A see-through screen stands upright on a robot, held along its rear edge by a hollow post. This part is the post's right side and back. Datum: x rearward from the wheel axle, y from the pane's mid-plane (right positive), z from the floor, mm.

- The pane is 4 thick, rear edge at x 324, z 335 to 1730. It is bonded with tape 12 wide and 2 thick. Nothing may cover it forward of x 307.
- Room: x up to 383, y ±30. Leads and boards fill the left half.
- Foot plate top at z 298; cap underside at z 1770.
- A strip 56 wide and 2 thick, x 321 to 377, y 4 to 6, will be welded in to close the right half.
- A cover on the left is screwed forward into the back: M4 at y -11, z 430 to 1730 in steps of 260.
- An arm is welded to the front face at the top.
- A sideways push of 70 N at z 1500 gives 84 N m at the foot, with 27 N m of twist from the arm.

The post must be slim, stiff and straight over 1472 mm, with a clean outside. I fold it from one piece of 2 mm DC01, three bends, from the glazing edge inward, and weld and paint it afterwards.

The section is 72 mm deep and starts at x 307. Its front edge returns 14 mm at y 4, which leaves the tape's 2 mm before the glass. Its flat is 10 mm wide, so 2 mm of the tape lie over the bend. The return lines up with the closing strip, so the two make a flat wall and a closed box of 72 x 23 mm. Open, the sheet would have less than a hundredth of that stiffness in twist.

The back runs on past the box to y -24, where six 4.5 mm holes take the cover's screws. With the strip in, the push stresses the foot to about 44 MPa.

The model, in build123d:

```python
"""Post. The right side and back of the post; the glass is taped to its returned front edge."""

from build123d import *

CLEAR = {3: 3.4, 4: 4.5, 5: 5.5, 6: 6.6, 8: 9, 10: 10.5}  # clearance holes
THIN = 1.5
SHEET = 2
HEIGHT = 1775
LEDGE_Z = 292
GLASS_T = 4
POST_X, POST_Y, POST_RETURN, TAPE_T = (307, 379), 27, 14, 2
POST_CAP_T = 5  # deep enough to take the weld of the arm's top flange
POST_TOP = HEIGHT - POST_CAP_T
JAW_RIGHT = GLASS_T / 2 + TAPE_T
COVER_SCREW_Y = -11
COVER_SCREWS = [430 + 260 * k for k in range(6)]
FOOT_T = 6
FOOT_Z = LEDGE_Z + FOOT_T


def level(z):
    return Plane.XY.offset(z)


def bent(points, t):
    """The section of bent sheet that lies to the left of a line through points."""
    line = [Vector(p) for p in points]
    normals = [Vector(a.Y - b.Y, b.X - a.X).normalized() for a, b in zip(line, line[1:])]
    turns = list(zip([normals[0], *normals], [*normals, normals[-1]]))
    other = [p + (a + b) * (t / (1 + a.dot(b))) for p, (a, b) in zip(line, turns)]
    with BuildSketch() as section:
        with BuildLine():
            Polyline(*line, *reversed(other), close=True)
        make_face()
        for p, q, (a, b) in list(zip(line, other, turns))[1:-1]:
            outer, inner = (p, q) if a.cross(b).Z > 0 else (q, p)
            fillet(section.vertices().sort_by_distance(inner)[0], t)
            fillet(section.vertices().sort_by_distance(outer)[0], 2 * t)
    return section.sketch


def bores(points, d):
    with BuildSketch() as holes:
        with Locations(*points):
            Circle(d / 2)
    return holes.sketch


x0, x1 = POST_X
with BuildPart() as post:
    section = bent([(x1, 2 * THIN - POST_Y), (x1, POST_Y), (x0, POST_Y), (x0, JAW_RIGHT), (x0 + POST_RETURN, JAW_RIGHT)], SHEET)
    extrude(level(FOOT_Z) * section, POST_TOP - FOOT_Z)
    extrude(Plane.YZ.offset(x1) * bores([(COVER_SCREW_Y, z) for z in COVER_SCREWS], CLEAR[4]), -SHEET, mode=Mode.SUBTRACT)

result = post.part
```
